A shaft is needed that passes motor torque on to a planetary stage but locks when the load drives back, in either direction. Axial datum: the driver's face.

- Drum, fixed and hardened: 18 mm bore.
- Locking: six 3 × 3 mm rollers, in pairs pushed apart by three springs, 2.4 mm across and 4 mm long.
- Driver: 3 mm centring bore, free to a depth of 1.4 mm, where the nose of the faster input shaft ends; claws with flanks 5.25 mm beside three centre lines 120° apart.
- At 3.1 mm a friction cage begins, 0.9 mm thick with a 5.1 mm bore. A 0.3 mm washer that must turn with the shaft, a disc spring 0.4 mm high and a 5 mm DIN 471 circlip follow.
- Planets: three, module 0.3, 18 teeth, 4.5 mm from the axis, from 9.7 to 14.0 mm, in a 48-tooth ring. Ratio 5:1. The ring's hub surrounds the shaft from 5.5 to 9.6 mm, with a 4.5 mm bore countersunk to 5.7 mm at the mouth.
- The planet carrier's face is at 14.2 mm.
- Torque 0.32 N m, in grease.
- 1,000 a year.

Rolling contact on the ramps and teeth on the same piece call for 100Cr6, hardened through. It is turned, its arms milled and the teeth hobbed. The hob is a small one, 12 mm across: the teeth begin 7.3 mm from the arms, and a common 25 mm hob would cut into them. Pilot and ramps are ground after hardening, because the ramp's height sets the wedge angle.

Each ramp is a flat 5.93 mm from the axis: 7.5 × cos 8° − 1.5. That wedges a roller at 8°, which holds if friction exceeds tan 4° = 0.07. Each of the three arms has two ramps, one for each direction. Between them the crest drops to 5.45 mm, which leaves the spring 3.5 mm under the drum.

The arms are 3.1 mm long and end as a friction face for the cage. Flats 4.2 mm apart on a 5 mm shank turn the washer.

A 12-tooth sun gives 1 + 48/12 = 5. The 2.8 mm shaft before it sees 320 / 4.3 = 74 MPa in torsion.

The model, in build123d:

```python
"""Backlock cam. Turned by the load, either way, it wedges three of its six rollers in the drum: the load is held without current.
Its far end is the sun of the planetary stage.
The driver's face is at z = -10.7, and z runs toward the planets; names in _X are stations along z."""

import math
from build123d import *

RUN = 0.04


def polar(radius, angle, centre=(0, 0)):
    return centre[0] + radius * math.cos(math.radians(angle)), centre[1] + radius * math.sin(math.radians(angle))


SUN_GEAR, PLANET_GEAR, RING_GEAR = ((0.3, teeth, 0, 20, 1) for teeth in (12, 18, 48))
BACKLASH = 0.03


def tip_radius(gear):
    return gear[0] * (gear[1] / 2 + gear[2] + gear[4])


CLIP_T, CLIP_GROOVE_D, CLIP_GROOVE_W = 0.6, 4.8, 0.8  # DIN 471
DRUM_BORE = 18
WASHER_T = 0.3
DRIVER_X, CAM_PILOT = (-12.7, -10.7), 3
WEDGE_D = 3
WEDGE_ANGLE = 8
WEDGE_SPRING = {"wire": 0.2, "outer": 2.4, "active_coils": 4, "free_length": 6.4, "fitted_length": 4}  # 0.9 N
WEDGE_R = (DRUM_BORE - WEDGE_D) / 2
WEDGE_SPREAD = math.degrees(math.asin((WEDGE_D + WEDGE_SPRING["fitted_length"]) / 2 / WEDGE_R))  # from a spring's middle to its roller
RAMP = WEDGE_R * math.cos(math.radians(WEDGE_ANGLE)) - WEDGE_D / 2
ARMS = (0, 120, 240)
LOCK_RAMPS = [arm + side * (WEDGE_SPREAD - WEDGE_ANGLE) for arm in ARMS for side in (-1, 1)]
LOCK_X = (DRIVER_X[1], -7.6)
LOCK_ARM = 4.6
LOCK_CREST = 5.45
DRAG_D, DRAG_FLATS, DRAG_SPRING = 5, 4.2, (10, 5.2, 0.25, 0.4)  # outside, bore, thickness, fitted height (0.55 free): 48 N, so the cage slips at 50 N mm
DRAG_X = LOCK_X[1] + 0.9
DRAG_CLIP_X = DRAG_X + WASHER_T + DRAG_SPRING[3]
RING_X = (-0.3, 3.4)
PLANET_X = (-1, 3.3)
CUT = Mode.SUBTRACT
WAYS = {"x": Vector(1, 0, 0), "y": Vector(0, 1, 0), "z": Vector(0, 0, 1)}


def plane(axis, level):
    """The sketch plane across an axis: (y, z) across x, (x, z) across y, (x, y) across z."""
    return {"x": Plane.YZ.offset(level), "y": Plane.XZ.offset(-level), "z": Plane.XY.offset(level)}[axis]


def closed(spans):
    """The face inside arcs (three points) and sharp corners (one point), joined by straight lines."""
    arcs = [Edge.make_three_point_arc(*s) for s in spans if len(s) == 3]
    return Face(Wire(arcs + [Edge.make_line(a[-1], b[0]) for a, b in zip(spans, spans[1:] + spans[:1])]))


def rounded(*corners):
    """A polygon of corners (u, v) or (u, v, radius)."""
    points, spans = [Vector(c[:2]) for c in corners], []
    for k, (corner, p) in enumerate(zip(corners, points)):
        radius = corner[2] if len(corner) > 2 else 0
        a, b = (points[k - 1] - p).normalized(), (points[(k + 1) % len(points)] - p).normalized()
        half = math.acos(a.dot(b)) / 2
        leg, rise = radius / math.tan(half), radius / math.sin(half) - radius
        spans.append([p + a * leg, p + (a + b).normalized() * rise, p + b * leg] if radius else [p])
    return closed(spans)


def window(u0, u1, v0, v1, radius=0):
    return rounded((u0, v0, radius), (u1, v0, radius), (u1, v1, radius), (u0, v1, radius))


def pad(centre, width, height, radius=0):
    return window(centre[0] - width / 2, centre[0] + width / 2, centre[1] - height / 2, centre[1] + height / 2, radius)


def disc(radius, centre=(0, 0)):
    return Pos(*centre) * Face(Wire.make_circle(radius))


def gear_outline(gear, backlash=BACKLASH, dedendum=1.25):
    """Involute teeth, the first one on +u."""
    module, teeth, shift, angle, _ = gear
    pressure, pitch = math.radians(angle), module * teeth / 2
    base, tip, root = pitch * math.cos(pressure), tip_radius(gear), pitch - module * (dedendum - shift)
    foot = max(base, root)

    def half(radius):
        roll = math.acos(base / max(radius, base))
        on_pitch = (module * (math.pi / 2 + 2 * shift * math.tan(pressure)) - backlash) / (2 * pitch)
        return math.degrees(on_pitch + math.tan(pressure) - pressure - math.tan(roll) + roll)

    spans, flank = [], (foot, (foot + tip) / 2, tip)
    for turn in (360 / teeth * k for k in range(teeth)):
        tooth = [[polar(r, turn - half(r)) for r in flank], [polar(r, turn + half(r)) for r in flank[::-1]]]
        spans += [[polar(root, turn - half(root))], *tooth, [polar(root, turn + half(root))]] if root < base else tooth
    return closed(spans)


def slab(axis, outline, start, end, mode=Mode.ADD):
    """Extrudes an outline between two stations."""
    extrude(plane(axis, start) * outline, amount=end - start, dir=WAYS[axis], mode=mode)


def turned(*corners, mode=Mode.ADD):
    """Revolves a section of corners (r, z) or (r, z, chamfer) about z."""
    points, section = [Vector(c[:2]) for c in corners], []
    for k, (corner, p) in enumerate(zip(corners, points)):
        neighbours = (points[k - 1], points[(k + 1) % len(points)])
        section += [p + (q - p).normalized() * corner[2] for q in neighbours] if len(corner) > 2 else [p]
    revolve(Plane.XZ * Face(Wire.make_polygon(section)), Axis.Z, mode=mode)


def vees(beside, radius):
    """Three V's that open outward between a cam's arms. Each flank lies so far beside the middle of an arm."""
    apex = polar(beside / math.sin(math.radians(60)), 60)
    return [Rot(0, 0, arm) * rounded((*apex, radius), polar(12, 0, apex), polar(12, 120, apex)) for arm in ARMS]


def flats(height, angles):
    return [Rot(0, 0, angle) * window(height, DRUM_BORE / 2, -5, 5) for angle in angles]


def two_flats(d, across):
    return (disc(d / 2) & pad((0, 0), d + 1, across)).face()


ramp = RAMP

pilot, groove, tip = (CAM_PILOT - RUN) / 2, DRAG_CLIP_X + CLIP_T, PLANET_X[1] + 0.05
with BuildPart() as part:
    with BuildSketch(Plane.XY.offset(LOCK_X[0])):
        Circle(WEDGE_R)
        add(vees(LOCK_ARM, 2.1) + flats(ramp, LOCK_RAMPS) + flats(LOCK_CREST, ARMS), mode=CUT)
    extrude(amount=LOCK_X[1] - LOCK_X[0])
    slab("z", two_flats(DRAG_D, DRAG_FLATS), LOCK_X[1], groove + 0.4)
    revolve(Plane.XZ * window(CLIP_GROOVE_D / 2, DRAG_D, groove - CLIP_GROOVE_W, groove), Axis.Z, mode=CUT)
    turned((0, LOCK_X[0] - 1.2), (pilot, LOCK_X[0] - 1.2, 0.2), (pilot, LOCK_X[0]), (1.4, LOCK_X[0]), (1.4, tip), (0, tip))
    slab("z", gear_outline(SUN_GEAR), RING_X[0], tip)

result = part.part
```
